The thumb servo of a hand exoskeleton sits in a tray above a flat link. This part holds up the tray's rear end.

Datum: a screw's axis on the link's top face; x away from the servo, z up.

- An M2.5 screw comes up through the link at the datum and reaches 5.3 mm above it.
- A 2 mm locating pin stands 2 mm out of the link at (4, −4.5).
- The link's edge beside the screw runs along y 4.5.
- The tray's tongue comes from the −x side and ends at x 0. It fills y −5 to 1 and z 10.5 to 16.5.
- The tongue has a hole for a 2.2 mm tapping screw at x −3.5, z 13.5, entered from the +y side.
- A thickened arch on the tongue ends at x −8.
- The servo's stall torque pushes the tongue sideways with 10 N.
- The part is the device's outermost corner and may take a 30 N knock.
- Indoor use; 10 a year.

A block with a socket suits the tongue: it slides on from the rear, and one tapping screw through the side locks it. It is sintered in PA12, 15 × 13 mm in plan and 19.5 mm high. The socket has 0.2 mm of play at the tongue's top, bottom and inner side, and opens into a hollow behind the tongue's end. The tongue bears directly on the wall that takes the screw, with 2 mm of nylon under the head.

Below, a 3.5 mm hole takes a brass insert for the M2.5 screw. A drilled hole over the locating pin stops the block turning under the 10 N.

A 30 N knock at the top tips the block over its foot. The lever is shortest for a knock toward +y: 4.5 mm from the screw to the link's edge. Without the tray's help that pulls 30 × 19.5 / 4.5 = 130 N on the insert, so the material round it stays solid. Round an insert of 3.5 × 4 mm that is 3 MPa of shear, which PA12 bears. Elsewhere the block is hollowed to walls of about 1.5 mm (1.1 mm at the bottom of the leaning end wall), open into the socket or at the front so that the powder comes out. The edges above the foot are rounded at 1.5 mm.

CAD program (build123d, mm):

```python
"""Rear bracket. Stands on the tail of the thumb's ground link and takes the tray's tongue.
The axes run as in the brief, whose datum lies at (48, 6, -39.5) here."""

from build123d import *

Y = Vector(0, 1, 0)
Z = Vector(0, 0, 1)
SUBTRACT = Mode.SUBTRACT
PLAY = 0.2  # a side, in printed pockets
LEAD_IN = 0.3
LINK_T = 5
PIN_LOOSE = 2.1
UNDERSIZE = 0.01  # printed holes close up by tenths, and are drilled or reamed afterwards
LOCATOR_DEPTH = 4.5
TAPPING_CLEAR = 2.4
TAPPING_HEAD = 4.6
INSERT_DEPTH = 5  # holes for M2.5 x 4 inserts, which are melted in: their knurl is 0.4 larger than the hole
THUMB_MID = -42
BRACKET_SCREW = (48, 6)
BRACKET_LOCATOR = (52, 1.5)
TONGUE_Y = (1, 7)
TONGUE_Z = (-29, -23)
TONGUE_SCREW = (44.5, -26)
BRACKET_X, BRACKET_Y, BRACKET_TOP = (40.5, 55.5), (-2, 11), -20
THUMB_LINK_TOP = THUMB_MID + LINK_T / 2


def span(x, y, z):
    """A block between two values on each axis."""
    return Solid.make_box(*(abs(b - a) for a, b in (x, y, z)), Plane((min(x), min(y), min(z))))


def bore(at, way, diameter, depth):
    """A round hole's room, from a point along a direction."""
    return Solid.make_cylinder(diameter / 2, depth, Plane(at, z_dir=way))


def lead_in(at, way, diameter, size=LEAD_IN):
    """The room of a hole's chamfer or countersink."""
    return Solid.make_cone(diameter / 2 + size, diameter / 2, size, Plane(at, z_dir=way))


def socket(at, way, diameter, depth, size=LEAD_IN):
    """A hole with its lead-in."""
    return bore(at, way, diameter, depth) + lead_in(at, way, diameter, size)


with BuildPart() as bracket:
    with BuildSketch(Plane.XZ.offset(-BRACKET_Y[1])):
        Polygon((BRACKET_X[0], THUMB_LINK_TOP), (BRACKET_X[1] - 1, THUMB_LINK_TOP), (BRACKET_X[1], BRACKET_TOP), (BRACKET_X[0], BRACKET_TOP), align=None)
    extrude(amount=BRACKET_Y[1] - BRACKET_Y[0])
    fillet([e for e in bracket.edges() if e.center().Z > THUMB_LINK_TOP + 1], 1.5)
    add(span((BRACKET_X[0], BRACKET_SCREW[0] + PLAY), (TONGUE_Y[0] - PLAY, TONGUE_Y[1]), (TONGUE_Z[0] - PLAY, TONGUE_Z[1] + PLAY)), mode=SUBTRACT)
    add(span((BRACKET_X[0], BRACKET_SCREW[0] - 3.5), (BRACKET_Y[0] + 1.5, BRACKET_Y[1] - 1.5), (THUMB_LINK_TOP + 1.5, TONGUE_Z[0] - 1.7)), mode=SUBTRACT)  # pocket
    add(span((BRACKET_SCREW[0] + PLAY, BRACKET_X[1] - 1.7), (BRACKET_Y[0] + 1.5, BRACKET_Y[1] - 1.5), (THUMB_LINK_TOP + 7.5, BRACKET_TOP - 1.5)), mode=SUBTRACT)  # hollow
    screw = (TONGUE_SCREW[0], BRACKET_Y[1], TONGUE_SCREW[1])
    add([bore(screw, -Y, TAPPING_CLEAR, 4), bore(screw, -Y, TAPPING_HEAD, 2)], mode=SUBTRACT)
    add(socket((*BRACKET_SCREW, THUMB_LINK_TOP), Z, 3.5, INSERT_DEPTH + 1), mode=SUBTRACT)
    add(socket((*BRACKET_LOCATOR, THUMB_LINK_TOP), Z, PIN_LOOSE - UNDERSIZE, LOCATOR_DEPTH), mode=SUBTRACT)

result = bracket.part
```
